- Holds the top of a landing leg under one corner of a drone.
- Datum: the corner point on the fuselage's flat underside; x outward, z down, y completing a right-handed set.
- Leg: a 32 mm tube. Its axis passes through the datum, 23° from z toward x, then turned 5.9° about z toward y. Its end stands 12 mm along that axis.
- An M5 cross bolt passes through the leg 22 mm from its end, in the plane of the tilt.
- Threads above the underside: four M4 at x = ±15.5, y = ±24.5, reached with a straight key.
- A 24 mm pin head lies flush in the underside at x = 6 and must not drop out.
- Landing load: 824 N up, 640 N inward.
- 300 a year.

A flat flange and a slanted cup in one piece avoid a joint where the landing load turns. It is milled from 6061-T6: the flange square to the machine, the cup and its bore in a tilted set-up.

The flange is 5 mm thick and 41 x 59 mm, with a round nose on the outward side, where the tilted cup would otherwise overhang it. It closes over the pin's head, so nothing else has to hold that in.

The cup is 36 mm outside and reaches 50 mm along the leg. Its 32.2 mm bore stops on a shoulder at 12 mm, so the leg sits 38 mm deep and presses on metal, not on the bolt. A 5 mm fillet eases the corner where cup meets flange. At 24.5 mm from the middle the screws stand clear of the cup, and a straight key reaches them.

The part in CadQuery (millimetres):

```python
"""Leg socket right."""

import math
import cadquery as cq

CLEAR = {3: 3.4, 4: 4.5, 5: 5.5, 6: 6.6}  # clearance holes
STUB_ANGLE = 34.5
BLOCK_SCREW_U, BLOCK_SCREW_V = 15.5, 24.5
MILL_R = 4.2  # inside corners where the flange's nose begins
LEG_HEADING = 40.4
LEG_RAKE = 23
LEG_SEAT, LEG_BOLT, LEG_BOLT_D = 12, 22, 5
SOCKET_D, SOCKET_BORE, SOCKET_END, SOCKET_BLEND = 36, 32.2, 50, 5
FLANGE_LENGTH, FLANGE_WIDTH, FLANGE_CORNER = 41, 59, 5
FLANGE, FLANGE_NOSE_U, FLANGE_NOSE_R = 5, 5, 25.2
LEAD_IN = 0.5


def tube_seat(mouth, seat, d):
    """A bore along z from its mouth, which has a lead-in, to the shoulder that the tube stops on."""
    inward = LEAD_IN if seat > mouth else -LEAD_IN
    return (
        cq.Workplane("XZ")
        .polyline([(0, mouth), (d / 2 + LEAD_IN, mouth), (d / 2, mouth + inward), (d / 2, seat), (0, seat)])
        .close()
        .revolve(360, (0, 0), (0, 1))
    )


LEG_SKEW = LEG_HEADING - STUB_ANGLE


def socket_plane(hand):
    """z along the leg, x along its cross bolt, in the socket's own coordinates."""
    rake, skew = math.radians(LEG_RAKE), math.radians(hand * LEG_SKEW)
    return cq.Plane(
        origin=(0, 0, 0),
        xDir=(math.cos(rake) * math.cos(skew), math.cos(rake) * math.sin(skew), -math.sin(rake)),
        normal=(math.sin(rake) * math.cos(skew), math.sin(rake) * math.sin(skew), math.cos(rake)),
    )


def flange_plate(height):
    def nose_corner(e):
        c = e.Center()
        return abs(math.hypot(c.x - FLANGE_NOSE_U, c.y) - FLANGE_NOSE_R) < 0.001 and abs(c.y) > 1

    return (
        cq.Workplane("XY")
        .box(FLANGE_LENGTH, FLANGE_WIDTH, height, centered=(True, True, False))
        .edges("|Z")
        .fillet(FLANGE_CORNER)
        .union(cq.Workplane("XY").center(FLANGE_NOSE_U, 0).circle(FLANGE_NOSE_R).extrude(height))
        .edges("|Z")
        .filter(nose_corner)
        .fillet(MILL_R)
    )


def leg_socket_form():
    leg = (
        cq.Workplane(socket_plane(1))
        .workplane(offset=SOCKET_END)
        .circle(SOCKET_D / 2)
        .extrude(-SOCKET_END - SOCKET_D / 2)
    )
    below = cq.Workplane("XY").rect(2 * FLANGE_WIDTH, 2 * FLANGE_WIDTH).extrude(-SOCKET_END)
    return (
        cq.Workplane("XY")
        .rect(2 * FLANGE_WIDTH, 2 * FLANGE_WIDTH)
        .extrude(FLANGE)
        .union(leg)
        .cut(below)
        .edges()
        .filter(lambda e: e.geomType() not in ("LINE", "CIRCLE") and abs(e.Center().z - FLANGE) < 0.01)
        .fillet(SOCKET_BLEND)
    )


surround = (
    cq.Workplane("XY")
    .rect(3 * FLANGE_WIDTH, 3 * FLANGE_WIDTH)
    .extrude(FLANGE + 1)
    .cut(flange_plate(FLANGE + 1))
)
bore = tube_seat(SOCKET_END, LEG_SEAT, SOCKET_BORE)
bolt = (
    cq.Workplane("YZ", origin=(0, 0, LEG_SEAT + LEG_BOLT))
    .circle(CLEAR[LEG_BOLT_D] / 2)
    .extrude(SOCKET_D, both=True)
)
block_screws = (
    cq.Workplane("XY")
    .rarray(2 * BLOCK_SCREW_U, 2 * BLOCK_SCREW_V, 2, 2)
    .circle(CLEAR[4] / 2)
    .extrude(FLANGE + 1)
)

leg_location = socket_plane(1).location
result = (
    leg_socket_form()
    .cut(surround)
    .cut(cq.Workplane(obj=bore.val().moved(leg_location)))
    .cut(cq.Workplane(obj=bolt.val().moved(leg_location)))
    .cut(block_screws)
)
```
